- Top right member of a welded tote rack on a robot. It ties the rear post to the beam across the front and carries the edges of roof and side panel.
- Datum: the rear face of that front beam, which is 40 mm high. This part starts there, level with the beam's top.
- The rear post, 40 mm square, comes up from below at 597 to 637 mm. A cross rail of the same size meets the inner side there.
- Roof: 1.5 mm sheet of 2 kg, with M4 screws from above at 37, 297 and 557 mm.
- Side panel: M4 screws from outside at 57 and 577 mm, at mid-height.
- In an emergency stop the laden rack pulls along this part with about 150 N.
- 100 a year.

The load hardly counts: 150 N along a 40 x 40 x 2 tube is about 0.5 MPa. What decides the section is the joints. A 40 mm square tube lies flush with its neighbours on top and outside, so the roof and the side panel rest on flat faces without packing, and the welds are plain butt and fillet runs. Those under the roof and the side panel are ground flush, or the sheets would ride on the beads.

It is sawn square to 637 mm, so that it covers the whole top of the post. No end needs a cope or a mitre.

The panels must come off for service, and once the front end is welded to the beam, nobody can hold a nut at the front holes, up to 600 mm in from the open rear end. Three 6 mm holes in the top and two in the outer side therefore take M4 rivet nuts. S235 welds readily to the rest of the rack, and the rail is coated with it.

The part in CadQuery (millimetres):

```python
"""Right roof rail.

x runs outward and z up, both from the middle of the tube; y runs to the rear, and the front beam's rear face lies at y = 223.
"""

import cadquery as cq

COLUMN_D = 90
MAST_Y = 55
COLUMN_BACK = MAST_Y + COLUMN_D / 2
TUBE, TUBE_WALL = 40, 2
FRONT_POST_Y, REAR_POST_Y = 200, 840
TOP_BEAM_D = 120
TOP_BEAM_FRONT = COLUMN_BACK + 3  # the front beam lies 3 behind the lift's columns, clear of them at any error of welding
LEDGE_Y = (FRONT_POST_Y + REAR_POST_Y) / 2
PANEL_BACK = REAR_POST_Y + TUBE / 2
RIVET_NUT = {4: (6, 3, 9), 8: (11, 5, 14)}  # hole, start of the thread, length as set


def front_plane(y):
    """Sketch axes x and z; it extrudes forward from y."""
    return cq.Workplane("XZ", origin=(0, y, 0))


def box_tube(plane, width, height, wall, length):
    radius = 1.5 * wall
    outside = plane.rect(width, height).extrude(length).edges("|Y").fillet(radius)
    inside = plane.rect(width - 2 * wall, height - 2 * wall).extrude(length).edges("|Y").fillet(radius - wall)
    return outside.cut(inside)


def rivet_nut_holes(plane, points, size):
    hole, _, length = RIVET_NUT[size]
    return plane.pushPoints(points).circle(hole / 2).extrude(-length)


roof_nuts = rivet_nut_holes(cq.Workplane("XY", origin=(0, 0, TUBE / 2)), [(0, y) for y in (260, LEDGE_Y, 780)], 4)
band_nuts = rivet_nut_holes(cq.Workplane("YZ", origin=(TUBE / 2, 0, 0)), [(y, 0) for y in (280, 800)], 4)

rail = box_tube(front_plane(PANEL_BACK), TUBE, TUBE, TUBE_WALL, PANEL_BACK - TOP_BEAM_FRONT - TOP_BEAM_D)
rail = rail.cut(roof_nuts).cut(band_nuts)

result = rail
```
